Design the lid over the bag chamber of a self-emptying dock. When the bag is blocked, 27 kPa of suction pulls it down with 650 N.

The datum is the hinge axis, at the dock's right; x runs right, y is from the middle, z up.
- The lid lies in a well from x −196 to +24 and y ±86.7, with corners R35.7 left and R17.7 right. Its top is flush at z 5.5. Leave 15 mm free at the left for a finger.
- Chamber rim: x −166 to −8, y ±79, 3 mm thick, top at z 1.2. A 3 mm foam gasket, 6 mm wide and glued under the lid, reaches from 2 mm outside the rim to 1 mm inside it, and is squeezed to 2.1 mm.
- The bag begins at z −8.7.
- Hinge: a 2 mm rod held at y ±50 to 54; slots at y ±40 to 50 are free for the lid. It opens 100°: right of x 0.5 the well has no floor, so that the lid's tail swings down through it, onto a stop at x −1.3, y ±35.
- Catch magnets, 6 x 3 mm, lie at x −173, y ±30, tops at z 0.1. A reed switch there needs a magnet over y 0.

Mains lies below. 100,000 a year.

The load decides this part. A bare 2.2 mm plate over a 152 mm opening would sag by several millimetres, so the plate carries a grid of ribs, five each way at 26 mm pitch, 1.5 mm thick and 11 mm high. If each direction takes half the load, a rib with its strip of plate sees about 1,000 N mm and 16 MPa at the tip. The ribs end 1 mm above the bag and stay inside the gasket.

It is injection moulded in flame-rated PC-ABS, since mains lies below. A rim 0.8 mm deeper stiffens the edge.

The plate stops 16 mm short of the well's left side, for the finger. Two knuckles at each end of the hinge turn on the rod in 2.2 mm bores, made by one side core. Three rings under the left edge hold 6 x 3 mm magnets: two meet the catches with a 0.2 mm gap, and the third works the reed switch.

The model, in FreeCAD:

```python
"""Dock lid, shut, as it stands in the dock: x and y from the dock's middle, z from the floor. The hinge axis, the brief's datum, lies at x 86, z 299.5."""

import math
import FreeCAD as App
import Part
from FreeCAD import Vector

WALL = 2.2
RIB = 1.5
DRAFT = 0.6
MAGNET_D, MAGNET_H = 6, 3
DOCK_W = 225
DOCK_D = 178
DOCK_H = 305
DOCK_R = (38, 20)
LID_X, LID_R, LID_INSET = -94, 40, 3.6
LID_RIB_PITCH, LID_RIB_H = 26, 11  # 27 kPa press the lid down with 650 N
HINGE = (86, 299.5)
HINGE_D = 2
HINGE_Y = 50
CATCH_MAGNETS = [(-87, 30), (-87, -30)]
LID_MAGNETS = CATCH_MAGNETS + [(-87, 0)]  # the third lies over one end of the reed switch


def polar(r, angle, about=(0, 0)):
    return Vector(about[0] + r * math.cos(math.radians(angle)), about[1] + r * math.sin(math.radians(angle)), 0)


def bearing_of(a, b):
    return math.degrees(math.atan2(b[1] - a[1], b[0] - a[0]))


def hull(*circles):
    """A taut band round circles (centre, radius), given anticlockwise."""
    pairs = list(zip(circles, circles[1:] + circles[:1]))
    normals = [bearing_of(a, b) - math.degrees(math.acos((ra - rb) / math.dist(a, b))) for (a, ra), (b, rb) in pairs]
    edges = []
    for ((a, ra), (b, rb)), before, after in zip(pairs, normals[-1:] + normals, normals):
        middle = before + (after - before) % 360 / 2
        edges.append(Part.Arc(polar(ra, before, a), polar(ra, middle, a), polar(ra, after, a)).toShape())
        edges.append(Part.LineSegment(polar(ra, after, a), polar(rb, after, b)).toShape())
    return Part.Face(Part.Wire(edges))


def plate(face, start, end):
    return face.translated(Vector(0, 0, start)).extrude(Vector(0, 0, end - start))


def rib(x0, x1, y0, y1, root):
    """A rib hanging from root, narrowing downward by the draft on all four sides."""
    d = LID_RIB_H * math.tan(math.radians(DRAFT))
    wedge = Part.makeWedge(x0, 0, y0, y0 + d, x0 + d, x1, LID_RIB_H, y1, y1 - d, x1 - d)
    return wedge.rotated(Vector(0, 0, 0), Vector(1, 0, 0), -90).translated(Vector(0, 0, root))


def ribs(across, along, root):
    return [rib(x0, x1, y - RIB / 2, y + RIB / 2, root) for y, x0, x1 in across] + [
        rib(x - RIB / 2, x + RIB / 2, y0, y1, root) for x, y0, y1 in along
    ]


def lid_outline(inset=0):
    left, right, half = LID_X + inset, DOCK_W / 2 - LID_INSET - inset, DOCK_D / 2 - LID_INSET - inset
    r0, r1 = LID_R - inset, DOCK_R[1] - LID_INSET - inset  # one radius at the left, one at the right
    return hull(
        ((left + r0, r0 - half), r0),
        ((right - r1, r1 - half), r1),
        ((right - r1, half - r1), r1),
        ((left + r0, half - r0), r0),
    )


def knuckle_bore():
    length = HINGE_Y + 5
    return Part.makeCylinder(HINGE_D / 2 + 0.1, 2 * length, Vector(HINGE[0], -length, HINGE[1]), Vector(0, 1, 0))


(x, z), under = HINGE, DOCK_H - WALL
lid = plate(lid_outline(), under - 0.8, DOCK_H)
lid = lid.makeChamfer(0.8, [e for e in lid.Edges if e.CenterOfMass.z > DOCK_H - 0.01])
lid = lid.cut(plate(lid_outline(1.8), under - 0.8, under))

parts = []
knuckle = hull(((x, z), 2.5), ((x, under - 1), 2.8)).rotated(Vector(0, 0, 0), Vector(1, 0, 0), 90)
for y in (s * (HINGE_Y - inward) for s in (1, -1) for inward in (1.5, 8)):
    parts.append(knuckle.translated(Vector(0, y - 1.2, 0)).extrude(Vector(0, 2.4, 0)))

ring_h = MAGNET_H - 0.6
for mx, my in LID_MAGNETS:
    base = Vector(mx, my, under - ring_h)
    ring = Part.makeCylinder(MAGNET_D / 2 + 1.3, ring_h, base)
    parts.append(ring.cut(Part.makeCylinder(MAGNET_D / 2 + 0.03, ring_h, base)))

grid = [LID_RIB_PITCH * k for k in range(-2, 3)]
parts += ribs([(y, -72, 70) for y in grid], [(x, -71, 71) for x in grid], under)

lid = lid.multiFuse(parts).removeSplitter()
result = lid.cut(knuckle_bore())
Part.show(result)
```
